A lamp tower has a 42 mm stainless mast standing between two stainless end plates, 3 mm thick below and 2 mm above. Design the brace that stiffens the corner between mast and plate; four stand at right angles at each end.

Measure from the mast's axis and the plate's inner face. Each plate has a slot 20.5 × 3.5 mm, long side radial, centred 60 mm from the axis, to locate the brace. Nothing may stand proud of the plate's outer face. Lamps lean past, so stay within 105 mm of the axis and 200 mm of the plate.

The worst case is a 96 N push, 1,305 mm above the lower plate: 125 N m at the joint. The tower is wiped with disinfectant, stands in UV-C and is in full view. Quantity: 160 a year.

A 125 N m moment over a 120 mm spread, from slot to opposite slot, puts 1,040 N into each of the two braces in line with the push. A flat plate bears that: 3 mm stainless 304, laser-cut and welded to mast and plate, then polished with the tower.

It is a tall triangle, 77 mm wide at the plate, 185 mm high and 5 mm wide at the tip, so the stiffness fades out along the mast. A tab 20 mm wide drops into the slot and sets the angle before welding. It is 2 mm long: flush in the thin plate, 1 mm short in the thick one, so one shape serves both ends.

Two windows with 2 mm corner radii take out weight. They leave an outer strip about 13 mm wide; 1,040 N on 13 × 3 mm is some 27 MPa. A 7 mm strip stays along the mast for the weld.

The part in build123d (millimetres):

```python
"""Gusset. X runs out from the mast's skin, Y along it."""

from build123d import *

UPPER_PLATE_T = 2
MAST_D = 42
GUSSET_T, GUSSET_W, GUSSET_H, GUSSET_TIP, GUSSET_WEB = 3, 77, 185, 5, 14
GUSSET_WINDOWS = ((24, 66), (82, 128))
GUSSET_TAB = 20
GUSSET_TAB_AT = 60

edge = lambda y: GUSSET_W + (GUSSET_TIP - GUSSET_W) * y / GUSSET_H - GUSSET_WEB
with BuildPart() as gusset:
    with BuildSketch():
        Polygon((0, 0), (GUSSET_W, 0), (GUSSET_TIP, GUSSET_H), (0, GUSSET_H), align=None)
        with Locations((GUSSET_TAB_AT - MAST_D / 2, 0)):
            Rectangle(GUSSET_TAB, UPPER_PLATE_T, align=(Align.CENTER, Align.MAX))
    extrude(amount=GUSSET_T / 2, both=True)
    with BuildSketch() as windows:
        for low, high in GUSSET_WINDOWS:
            Polygon((GUSSET_WEB / 2, low), (edge(low), low), (edge(high), high), (GUSSET_WEB / 2, high), align=None)
        fillet(windows.vertices(), 2)
    extrude(amount=GUSSET_T, both=True, mode=Mode.SUBTRACT)

result = gusset.part
```
